We need the member that ties the two side beams of a tracked carrier together, once at the front and once at the rear. One design should serve both places.

The beams' facing sides are 612 apart. Each offers a flat steel face 52 high, starting 10 below the beam's top. Deck posts, 40 square, stand on the member: at the front 224 each side of the middle and 19 off its centre line, away from the battery tray; at the rear 107 each side and 4 off it, toward the tray. The tray hangs between the two members on M6 screws, two at each end, 90 apart and 18 from the centre line. The screws go in from above, and nobody can reach a nut. At the rear, a drive bracket on each side, from 80 to 278 from the middle, is joined to the member and brings in the sprocket's pull of up to 3.7 kN.

With the payload on a deck corner, one front post presses down with 5.4 kN. The track's pull also twists the frame. It lives outdoors. 600 a year.

Twist and posts standing off centre both ask for a closed section, so this is rectangular tube: 80 x 40 x 3 in S235, sawn to 612 and welded between the beams.

Lying flat, its 40 mm height fits wholly on the beam's 52 mm flat. Its 80 mm width takes a 40 mm post set 19 off centre, whose edge then comes to 39 of the 40 available. The tube's corner is rounded there, and the weld has to fill the gap.

For the post's load, taken as on a simple beam, 5,400 N at 82 from the end gives 5,400 x 82 x 530 / 612 = 383 N m. With a section modulus of about 8,900 mm³ that is 43 MPa. The twist from the track's pull comes on top and should be load-tested.

Two 9 mm holes in the top wall take blind rivet nuts for the tray's screws. Turned end for end, the same tube serves front and rear.

The part in FreeCAD (millimetres):

```python
"""Cross tube. The tray hangs on the side toward +x."""

import FreeCAD as App
import Part
from FreeCAD import Vector

TRACK_Y = 375
BEAM_W = 138
CROSS_X, CROSS_W, CROSS_H, CROSS_WALL = 350, 80, 40, 3
TRAY_SCREWS = (664, 90)
RIVET_NUT_HOLE = 9
SIDES = (-1, 1)  # right, left
CROSS_L = 2 * TRACK_Y - BEAM_W


def tube_radius(wall):
    return 1.5 * wall


def rounded_bar(w, h, length, radius):
    bar = Part.makeBox(w, length, h, Vector(-w / 2, -length / 2, -h / 2))
    corners = [e for e in bar.Edges if abs(e.BoundBox.YLength - length) < 0.01]
    return bar.makeFillet(radius, corners)


def box_section(w, h, wall, length):
    outer = rounded_bar(w, h, length, tube_radius(wall))
    inner = rounded_bar(w - 2 * wall, h - 2 * wall, length, tube_radius(wall) - wall)
    return outer.cut(inner)


def across(span, at):
    return [Vector(at[0], at[1] + s * span / 2, 0) for s in SIDES]


tube = box_section(CROSS_W, CROSS_H, CROSS_WALL, CROSS_L)
for p in across(TRAY_SCREWS[1], (CROSS_X - TRAY_SCREWS[0] / 2, 0)):
    tube = tube.cut(Part.makeCylinder(RIVET_NUT_HOLE / 2, CROSS_H, p))

result = tube
Part.show(result)
```
